A trolley's electrical box sits under a removable chassis cover, where washing water can drip on it, and needs a lid that a fitter can take off. Take the middle of the box's rim as datum. The rim is flat: 18 mm lips on two sides, from 160 to 178 mm out, and the bare 2 mm edges of the end walls on the other two, their outer faces 115 mm out. The lips have M4 threads at 171 mm and 85 mm from the middle. Foam tape 12 mm wide and 3 mm thick seals the rim when squeezed to 2 mm. Cable entries on the end walls start 16 mm below the rim. The chassis cover is 9 mm above it, and the lid must lift through an opening 366 mm wide. 300 a year.

The lid must press evenly on foam although its screws sit only on the lips, 342 mm apart along the end walls. A flat sheet would bow there and leak. I fold both of those edges down, which stiffens exactly the unsupported runs and gives drip edges at the same time.

It is 2 mm aluminium 5052, laser-cut and folded, light and free from rust without a coating. It is 356 mm long, to match the lips, and passes the 366 mm opening. Across the folds it is 250 mm, so the drip edges hang 8 mm outside the end walls and leave room for the tape, which is centred near those thin walls. The folds reach 12 mm below the lid's underside, or 10 mm below the rim with the tape squeezed, and stop short of the cable entries. Tape, sheet and low screw heads together take about 6 mm of the 9 mm under the cover. Four 4.5 mm holes take the M4 screws.

CAD program (CadQuery, mm):

```python
"""Box lid. Presses its gasket on the lips and the end walls, which its drip edges overhang.

Origin in the middle of the lid's underside, 2 mm above the middle of the rim with the tape squeezed.
"""

import cadquery as cq

THIN = 2
GASKET_W = 12
BOX_X = 160
BOX_Y = (-790, -560)
BOX_LIP = 18
LID_SCREWS = [(x, y) for x in (-171, 171) for y in (-760, -590)]

BOX_HALF = (BOX_Y[1] - BOX_Y[0]) / 2
BOX_MIDDLE = sum(BOX_Y) / 2

half = BOX_HALF + GASKET_W / 2 + 2 * THIN
length = 2 * (BOX_X + BOX_LIP)

inside = (
    cq.Workplane("XY", origin=(0, 0, -12))
    .box(length, 2 * (half - THIN), 12, centered=(True, True, False))
    .edges("|X and >Z")
    .fillet(THIN)
)

result = (
    cq.Workplane("XY", origin=(0, 0, -12))
    .box(length, 2 * half, 12 + THIN, centered=(True, True, False))
    .edges("|X and >Z")
    .fillet(2 * THIN)
    .cut(inside)
    .faces(">Z")
    .workplane(origin=(0, 0, 0))
    .pushPoints([(x, y - BOX_MIDDLE) for x, y in LID_SCREWS])
    .hole(4.5)
)
```
